Please design the surround for a van's round tail lamp. It sits between the lamp and the rear bumper, and gives the lamp a finished frame.

Datum: the lamp's centre on the bumper's flat outer face.

- Bumper: 4 mm thick, with a 14 mm lead hole at the datum and two 5.5 mm holes 40 mm to its left and right. The face is flat over 220 mm across and 270 up and down.
- Lamp: 134 mm across, 36 deep, with a flat back. It has M5 threads at the same two places, and its lead leaves at the centre. Its front must show from the sides as well as from behind.

It meets rain, sun, car washes and the odd knock from a trolley, at -20 to 55 °C. We need 2,000 a year.

A shallow tray answers this: its floor is clamped between lamp and bumper by the lamp's own two screws, so the bezel needs none. It is moulded in ASA, which stands sun and rain unpainted.

The tray is 190 mm wide and 204 high, inside the flat face. Its well is about 149 x 163 mm at the floor, which leaves 7 mm beside the lamp and 14 above and below. The rim rises 24 mm. On the 2.5 mm floor the lamp reaches 38.5 mm, so 14.5 mm of it stands proud and shows from the side.

The rim is hollow behind, which keeps the walls even and avoids sink marks: those round the well are 2.75 mm thick, all others 2.5. Outer and inner walls lean by 6° to leave the tool. The gate enters the side of the lower wall, so no stub stands on the edge that seats on the bumper.

CAD program (build123d, mm):

```python
"""Lamp bezel."""

import math
from build123d import *

SCREW_HOLE = 5.5
BEZEL_W, BEZEL_H, BEZEL_RISE, BEZEL_RIM = 190, 204, 24, 18
LAMP_SCREW_PITCH = 80
POD_WALL = 2.5
INSIDE_R = POD_WALL / 2
OUTSIDE_R = 1.5 * POD_WALL
EDGE_GATE = (10, 1.2)  # wide and deep; it enters the side of the bezel's wall, off the rim that seats
DOWN = (Align.CENTER, Align.CENTER, Align.MAX)
CUT = Mode.SUBTRACT
Z = Vector(0, 0, 1)


def tan(angle):
    return math.tan(math.radians(angle))


def row(pitch, z=0):
    return [Pos(-pitch / 2, 0, z), Pos(pitch / 2, 0, z)]


def block(x, y, z, mode=Mode.ADD):
    """Feature: a box between two values of each coordinate."""
    with Locations((sum(x) / 2, sum(y) / 2, sum(z) / 2)):
        Box(abs(x[1] - x[0]), abs(y[1] - y[0]), abs(z[1] - z[0]), mode=mode)


def holes(places, d, depth, start=0):
    """Feature: a hole down the z of each place, from start above it."""
    with Locations(*[place * Pos(0, 0, start) for place in places]):
        Cylinder(d / 2, depth + start, align=DOWN, mode=CUT)


def drafted(w, h, r, z0, z1, taper):
    with BuildPart() as part:
        with BuildSketch(Plane.XY.offset(z0)):
            RectangleRounded(w, h, r)
        extrude(amount=z1 - z0, taper=taper)
    return part.part


def facing(way, least=0.99):
    return lambda face: face.geom_type == GeomType.PLANE and face.normal_at().dot(Vector(way).normalized()) > least


LEAD_HOLE = 14


def gate_land(width):
    """Feature: the upright land at the foot of a drafted wall, to which the gate is cut flush"""
    block((-EDGE_GATE[0] / 2, EDGE_GATE[0] / 2), (-width / 2, (POD_WALL - width) / 2), (0, EDGE_GATE[1]))


BEZEL_TAPER = 6


def bezel_well(wall):
    inset = 2 * (BEZEL_RIM + BEZEL_RISE * tan(BEZEL_TAPER) - wall)
    with BuildPart() as well:
        add(drafted(BEZEL_W - inset, BEZEL_H - inset, 10 + wall, POD_WALL - wall, BEZEL_RISE, -BEZEL_TAPER))
        fillet(well.faces().sort_by(Axis.Z)[0].edges(), INSIDE_R + wall)
    return well.part


def bezel_form(wall):
    with BuildPart() as bezel:
        add(drafted(BEZEL_W - 2 * wall, BEZEL_H - 2 * wall, 26 - wall, 0, BEZEL_RISE - wall, BEZEL_TAPER))
        fillet(bezel.faces().sort_by(Axis.Z)[-1].edges(), 6 - wall)
        add(bezel_well(wall), mode=CUT)
        fillet(bezel.faces().filter_by(facing(Z)).sort_by(Axis.Z)[-1].inner_wires()[0].edges(), OUTSIDE_R - wall)
    return bezel.part


with BuildPart() as bezel:
    add(bezel_form(0))
    add(bezel_form(POD_WALL), mode=CUT)
    gate_land(BEZEL_H)
    holes([Pos()], LEAD_HOLE, 0, POD_WALL)
    holes(row(LAMP_SCREW_PITCH), SCREW_HOLE, 0, POD_WALL)

result = bezel.part
```
